This last gear also holds a vacuum's side brush: 149 rpm, 259 mN·m stalled.

Z counts up from the main bush's top face. That bush has an 8 mm bore, is 4 mm long and takes downward thrust. From above, a fixed 2 mm pin reaches Z −4.9 at longest. A 4 mm bush, 2 mm long, runs on it in this part, its top at Z 5.6. A fixed 4 mm boss round the pin ends at Z 5.75 and takes upward thrust from that bush.

The nylon driving pinion is 12.49 mm away: 9 teeth, module 0.6, shift +0.4, ratio 32 to 9. Teeth have room from Z −1.1 to 3.75, where the pinion's own wheel begins, 17.6 mm across. A 4.1 mm post stands 12.6 mm from the axis.

A rubber lip of 7.5 mm bore seals at Z −6.5. The brush stops at Z −7.5; its hexagonal socket is 5 mm wide, 7 mm deep, with a 2 mm tapping screw.

Loads: 50 N up, 30 N down, 30 N sideways at Z −11. Make 200,000 yearly.

Wheel, journal and brush hexagon are one acetal moulding, formed in one half of the tool so that they run true. Acetal slides well against the nylon pinion.

The ratio gives 32 teeth. At 20.4 mm across, the wheel passes the post by about 0.35 mm. It is 4 mm thick, cored from both sides to a 1.4 mm web. A ring 10 mm across rests on the main bush when the brush is pulled off.

The journal is 7.88 mm, for 0.12 mm of running clearance. That is thick enough to hide the fixed pin in a 3 mm hollow. A solid floor of 1.5 mm separates the hollow from the brush screw's pilot hole and keeps dirt out.

The journal's flat end is the brush's stop, and its chamfer opens the seal during assembly. At the hexagon's root the side load gives 105 / 13 = 8 MPa, and a stall about 11 MPa in shear.

The model, in build123d:

```python
"""Output gear. Z 0 here lies 2.5 mm below the main bush's top face; Z still counts up."""

from collections import namedtuple
from math import acos, cos, degrees, dist, pi, radians, sin, tan
from build123d import *

DECK_Z = 13
DRAFT, PIN_DRAFT = 1, 0.5
ROOT_R = 0.4
LEAD_IN = 0.3
SCREW_PILOT = 1.6
Toothing = namedtuple("Toothing", "teeth module shift")
FIRST_PINION = Toothing(10, 0.5, 0.4)
SECOND_PINION, OUTPUT_WHEEL = Toothing(9, 0.6, 0.4), Toothing(32, 0.6, 0)
PRESSURE_ANGLE = 20
TIP_RELIEF = 0.05  # keeps a land on the pinions' teeth
ROOT_RELIEF = 0.05  # keeps the moulded pinions' round roots clear of their wheels' tips
BACKLASH = 0.1  # in each mesh
END_PLAY = 0.15  # at each end of a gear
OUTPUT_WHEEL_Z, OUTPUT_FACE = 1.8, 4
GEAR_RIM = 1.4
GEAR_WEB = 1.4
PIN_L = 14
PIN_END_GAP = 0.8
PIN_FLOOR = 0.9
SPINDLE_L = 12
HEX_AF, HEX_L = 5, 7  # brush coupling; the brush is screwed against the journal's flat end
BRUSH_PILOT_DEPTH = 6.5  # for the brush's 2 mm tapping screw
JOURNAL_D = 7.88
HUB_D, HUB_TOP_Z, THRUST_D = 6.6, 7.9, 10
PIN_ROOM_D, HUB_CORE_D, HUB_CORE_Z = 3, 1.2, -4
BUSH_L = 4
BUSH_Z = -1.5
SMALL_BUSH_D = 4
SMALL_BUSH_Z = 6.1
BUSH_PRESS = 0.08
PIN_TOP_Z = DECK_Z - PIN_FLOOR
PIN_Z = PIN_TOP_Z - PIN_L
PIN_HOLE_Z = PIN_Z - PIN_END_GAP
SHOULDER_Z = HEX_L - SPINDLE_L
HUB_FOOT_Z = BUSH_Z + BUSH_L + END_PLAY
STANDING = (Align.CENTER, Align.CENTER, Align.MIN)


def polar(centre, radius, angle):
    return centre[0] + radius * cos(radians(angle)), centre[1] + radius * sin(radians(angle))


def boss(d, root_z, tip_z, at=(0, 0), draft=0, mode=Mode.ADD):
    """A round boss, d across at its tip and wider at its root by the draft."""
    height = abs(tip_z - root_z)
    with Locations(Plane((*at, root_z), x_dir=(1, 0, 0), z_dir=(0, 0, tip_z - root_z))):
        if draft:
            Cone(d / 2 + height * tan(radians(draft)), d / 2, height, align=STANDING, mode=mode)
        else:
            Cylinder(d / 2, height, align=STANDING, mode=mode)


def bore(d, mouth_z, end_z, at=(0, 0), draft=0, lead_in=0):
    """A hole, d across at its end, with a 45 degree lead-in at its mouth."""
    boss(d, mouth_z, end_z, at, draft, Mode.SUBTRACT)
    if lead_in:
        with Locations(Plane((*at, mouth_z), x_dir=(1, 0, 0), z_dir=(0, 0, end_z - mouth_z))):
            Cone(d / 2 + lead_in, d / 2 - lead_in, 2 * lead_in, align=STANDING, mode=Mode.SUBTRACT)


def ring_recess(inner_r, outer_r, mouth_z, floor_z):
    """A ring-shaped pocket with leaning sides and a blended floor."""
    lean = abs(mouth_z - floor_z) * tan(radians(3 * DRAFT))
    with BuildSketch(Plane.XZ) as section:
        Polygon((inner_r, mouth_z), (outer_r, mouth_z), (outer_r - lean, floor_z), (inner_r + lean, floor_z), align=None)
        fillet(section.vertices().group_by(Axis.Y)[0 if floor_z < mouth_z else -1], ROOT_R)
    revolve(section.sketch, Axis.Z, mode=Mode.SUBTRACT)


def edges_at(shape, z):
    return shape.edges().filter_by(Plane.XY).filter_by_position(Axis.Z, z - 0.01, z + 0.01)


def circles_at(shape, at, z):
    """The round edges about one centre, the smallest first."""
    rounds = edges_at(shape, z).filter_by(GeomType.CIRCLE)
    return rounds.filter_by(lambda edge: dist(tuple(edge.arc_center)[:2], at) < 0.01).sort_by(SortBy.RADIUS)


def tip_radius(gear):
    return gear.module * (gear.teeth / 2 + 1 + gear.shift) - (TIP_RELIEF if gear.shift > 0 else 0)


def root_radius(gear):
    return gear.module * (gear.teeth / 2 - 1.25 + gear.shift) - (ROOT_RELIEF if gear in (FIRST_PINION, SECOND_PINION) else 0)


def gear_outline(gear, z):
    """Involute teeth; each root is one full round that runs smoothly into both flanks. The first tooth points along X."""
    teeth, module, shift = gear
    alpha, pitch = radians(PRESSURE_ANGLE), 360 / teeth
    base_r, tip_r, root_r = module * teeth / 2 * cos(alpha), tip_radius(gear), root_radius(gear)
    thickness = module * (pi / 2 + 2 * shift * tan(alpha)) - BACKLASH / 2
    half_tooth = thickness / (module * teeth) + tan(alpha) - alpha
    half_gap = pi / teeth - half_tooth
    foot_r = root_r * cos(half_gap) / (1 - sin(half_gap))
    flank_r = max(base_r, foot_r)

    def flank(radius, side, tooth):
        roll = acos(min(base_r / radius, 1))
        half = half_tooth - tan(roll) + roll
        return polar((0, 0), radius, tooth * pitch + side * degrees(half))

    with BuildSketch(Plane.XY.offset(z)) as outline:
        with BuildLine():
            for tooth in range(teeth):
                for side in (-1, 1):
                    ThreePointArc(*[flank(r, side, tooth) for r in (flank_r, (flank_r + tip_r) / 2, tip_r)])
                    if foot_r < flank_r:
                        Line(flank(foot_r, side, tooth), flank(flank_r, side, tooth))
                ThreePointArc(flank(tip_r, -1, tooth), polar((0, 0), tip_r, tooth * pitch), flank(tip_r, 1, tooth))
                ThreePointArc(flank(foot_r, 1, tooth), polar((0, 0), root_r, (tooth + 0.5) * pitch), flank(foot_r, -1, tooth + 1))
        make_face()
    return outline.sketch


def toothed(gear, foot_z, top_z):
    extrude(gear_outline(gear, foot_z), top_z - foot_z, dir=(0, 0, 1))


wheel_top, web_z = OUTPUT_WHEEL_Z + OUTPUT_FACE, OUTPUT_WHEEL_Z + (OUTPUT_FACE - GEAR_WEB) / 2
rim_r = root_radius(OUTPUT_WHEEL) - GEAR_RIM
with BuildPart() as gear:
    # Hexagon for the brush
    boss(HEX_AF + 3 * LEAD_IN, SHOULDER_Z, -SPINDLE_L)
    chamfer(edges_at(gear, -SPINDLE_L), 2 * LEAD_IN)
    with BuildSketch(Plane.XY.offset(SHOULDER_Z)):
        RegularPolygon(HEX_AF / 2, 6, major_radius=False)
    extrude(amount=-HEX_L, taper=PIN_DRAFT, mode=Mode.INTERSECT)

    # Journal: its flat end is the brush's shoulder, and its chamfer opens the seal's lip
    boss(JOURNAL_D, HUB_FOOT_Z, SHOULDER_Z)
    chamfer(circles_at(gear, (0, 0), SHOULDER_Z), LEAD_IN)

    # Wheel, cored to a middle web, and its hub
    with BuildPart():
        toothed(OUTPUT_WHEEL, OUTPUT_WHEEL_Z, wheel_top)
        ring_recess(HUB_D / 2, rim_r, wheel_top, web_z + GEAR_WEB)
        ring_recess(THRUST_D / 2, rim_r, OUTPUT_WHEEL_Z, web_z)
        bore(THRUST_D + GEAR_RIM, OUTPUT_WHEEL_Z, HUB_FOOT_Z)
    boss(HUB_D, wheel_top, HUB_TOP_Z)

    # Seat of the small bush, room for the fixed pin with a floor that shuts it in, pilot for the brush's screw
    bore(SMALL_BUSH_D - BUSH_PRESS, HUB_TOP_Z, SMALL_BUSH_Z, lead_in=LEAD_IN)
    bore(PIN_ROOM_D, SMALL_BUSH_Z, PIN_HOLE_Z, draft=PIN_DRAFT)
    bore(HUB_CORE_D, PIN_HOLE_Z, HUB_CORE_Z, draft=PIN_DRAFT)
    bore(SCREW_PILOT, -SPINDLE_L, BRUSH_PILOT_DEPTH - SPINDLE_L, draft=PIN_DRAFT, lead_in=LEAD_IN)

result = gear.part
```
